Inside a car's ignition switch, this part turns a contact bridge and, over the last 30° of key travel, winds the return spring by way of a loose steel ring. It works in a 25 mm bore between a cover plate and the fixed contacts, 15.8 mm apart; measured from the plate, the key shaft's 6 x 3 mm tail, drafted 1° a side to 5.7 x 2.7 mm at its end and 0.8 mm off the axis, enters to 5.8 mm, and the ring, 12 mm in bore and 16.4 mm across, lies from 8.3 to 9.3 mm with a 4 mm wide tab reaching 11.8 mm from the axis. Angles count the way the key turns, with the key at LOCK: the tail's long sides lie along 0° and it is offset toward 90°, the ring's tab rests at 180°, and the key reaches ON after 125°. The bridge's back is at 14.2 mm, it has three arms 5.4 mm wide at 0, 105 and 215°, and a 7 mm spring, 5.4 mm long when fitted, must press it with 11 N. The ring resists with 0.2 N m, the bridge carries 20 A at 12 V, and 50,000 are needed a year at up to 80 °C.

The part must insulate the bridge from the key's shaft, so it is plastic. PA6-GF30 is stiff enough at 80 °C for the spring and the return torque.

A hub 11.2 mm across rests on the cover plate and carries the steel ring. Its off-centre socket, 6.15 x 3.15 mm, takes the shaft's tail one way round only.

Behind the ring a 1.8 mm web spreads to 24.2 mm, leaving 0.4 mm in the bore. A finger on the web, 2.5 mm wide and high, meets the ring's tab when the key reaches ON. At about 10 mm radius it pushes with 20 N.

On the other side a well centres the contact spring, with plastic between it and the shaft. A rim with three 5.6 mm notches drives the bridge's arms but leaves them free to move endways. The rim stops 0.4 mm short of the contacts.

All features face one way or the other, so the mould parts at the web without slides.

CAD program (OpenSCAD, mm):

```openscad
/* Rotor, as it stands with the key at LOCK.

Its axis is y; the cover plate lies at y = 16.2 and the fixed contacts at y = 32. */

$fn = 96;
eps = 0.01;

DRAFT = 1;
PLAY = 0.2;  // clearance across the bridge's arms
FIT = 0.15;  // what the socket's mouth adds to the tail's 6 x 3 mm; the tail's draft makes that 0.24 mm of clearance
ON = 125;
DRIVE = [6, 3];
DRIVE_OFFSET = 0.8;  // off centre, so that the switch goes on one way only
DRIVE_END = 22;
CASE_Y = 16.2;
CONTACT_Y = 32;
ROTOR_R = 12.1;
ROTOR_Y = 25.6;
ROTOR_WEB = 1.8;
ROTOR_SEAT = 25;
HUB_R = 5.6;
BRIDGE_T = 0.8;
BRIDGE_ARM_W = 5.4;
BRIDGE_ARMS = [0, 105, 215];
DIMPLE_H = 0.8;
RETURN_R = 8.2;
RETURN_TAB = [4, 11.8];
BRIDGE_Y = CONTACT_Y - DIMPLE_H - BRIDGE_T;

front = CASE_Y;
web = ROTOR_Y + ROTOR_WEB;
end = CONTACT_Y - 0.4;

// A frame square to the rotor's axis; its x is the part's z, and its angles count the way the key turns.
module across(y, angle = 0) {
    rotate([-90, -90, 0])
        translate([0, 0, y])
            rotate(angle)
                children();
}

module rotor() {
    across(0)
        rotate_extrude()
            polygon([
                [0, front], [HUB_R, front], [HUB_R + 0.15, ROTOR_Y], [ROTOR_R, ROTOR_Y],
                [ROTOR_R - 0.15, end], [10.5, end], [10.3, web], [5.1, web],
                [5, web + 2], [3.75, web + 2], [3.65, ROTOR_SEAT], [0, ROTOR_SEAT]
            ]);
}

module drive() {
    mouth = [DRIVE[0] + FIT, DRIVE[1] + FIT];
    depth = DRIVE_END + 1 - front;
    narrowing = 2 * depth * tan(DRAFT);

    across(front - eps)
        translate([0, DRIVE_OFFSET, 0])
            linear_extrude(depth + eps, scale = [1 - narrowing / mouth[0], 1 - narrowing / mouth[1]])
                square(mouth, center = true);
}

// the finger meets the return ring's tab at ON
module finger() {
    root = 1;  // reaches into the web

    intersection() {
        across(ROTOR_Y - 2.5, -ON)
            translate([-20, RETURN_TAB[0] / 2, 0])
                cube([20 - RETURN_R - 0.5, 2.5, 2.5 + root]);
        across(0)
            rotate_extrude()
                polygon([
                    [0, ROTOR_Y - 2.5], [ROTOR_R, ROTOR_Y - 2.5], [ROTOR_R, ROTOR_Y],
                    [ROTOR_R - root, ROTOR_Y + root], [0, ROTOR_Y + root]
                ]);
    }
}

// notches that drive the bridge
module notches() {
    for (angle = BRIDGE_ARMS)
        across(BRIDGE_Y - 1.2, angle)
            translate([ROTOR_R - 4, -(BRIDGE_ARM_W + PLAY) / 2, 0])
                cube([8, BRIDGE_ARM_W + PLAY, 3]);
}

difference() {
    union() {
        rotor();
        finger();
    }
    drive();
    notches();
}
```
